In a conveyor's drum motor, the coil heads of the three phases lie in three ring-shaped tiers, one round another, at each end of the stator. This part insulates the inner tier from the middle one.

- The inner tier is 60 mm in bore and 68.5 mm outside. The middle tier is pressed down on the part and follows it.
- A head is 34 mm long, from its crown to the ends of the slot liners. There the coil sides of all phases leave the slots and cross this radius, so the part must stop short of them.
- Voltage between phases: 400 V at 50 Hz.
- The heads are laced, then impregnated with varnish. They run in mineral oil, and a switch stops the motor at about 130 C.
- Nothing moves once the varnish has set.
- Two go into each motor, 4,000 a year.

Two tiers with 400 V between them need a thin wall that takes little room from the copper. I use polyester film 0.25 mm thick. It sees 400 V / 0.25 mm = 1.6 kV/mm, a small part of what such film withstands, and it bears the 130 C at which the switch opens.

The part is a cylinder of 68.5 mm bore, so it lies directly on the inner tier, and its ends lap by 15 mm. Unrolled, it is a strip of 231 mm by 32 mm: π × 68.75 = 216 mm to go round the tier, and the lap. At 216 mm the ends would only just meet, and any gap at the seam would leave the two phases with no film between them. The middle tier follows the lap's step of 0.25 mm. A steel-rule die cuts the strip from flat film, and it is then rolled. No mould is needed, and a die is cheap for 4,000 a year.

The length of 32 mm starts flush with the crown and ends 2 mm before the slot liners. A full 34 mm would bring the film's edge against the wires where they fan out of the slots.

CAD program (build123d, mm):

```python
"""Inner phase separator."""

from build123d import *

LINER_T = 0.25
HEAD_L = 34
SEPARATOR_BORES, SEPARATOR_L = (68.5, 78), HEAD_L - 2  # between the three phases, which lie in three tiers in each head
SEPARATOR_LAP = 25  # degrees, or 15 mm of the strip, so that no gap opens at the seam


def half_section(corners):
    with BuildSketch(Plane.XZ) as section:
        Polygon(*[(d / 2, z) for d, z, *_ in corners], align=None)
        for d, z, (edge, size) in [corner for corner in corners if len(corner) == 3]:
            edge(section.vertices().sort_by_distance((d / 2, z))[0], size)
    return section.sketch.faces()[0]


def turned(corners):
    with BuildPart() as piece:
        revolve(half_section(corners), Axis.Z)
    return piece.part


bore = SEPARATOR_BORES[0]
outside = SEPARATOR_BORES[0] + 2 * LINER_T
start = 0
length = SEPARATOR_L

lap_outside = outside + 2 * LINER_T

with BuildPart() as separator:
    add(turned([(bore, start), (outside, start), (outside, start + length), (bore, start + length)]))
    # The lap is drawn as one with the layer under it
    revolve(half_section([(outside, start), (lap_outside, start), (lap_outside, start + length), (outside, start + length)]),
            Axis.Z, revolution_arc=SEPARATOR_LAP)

result = separator.part
```
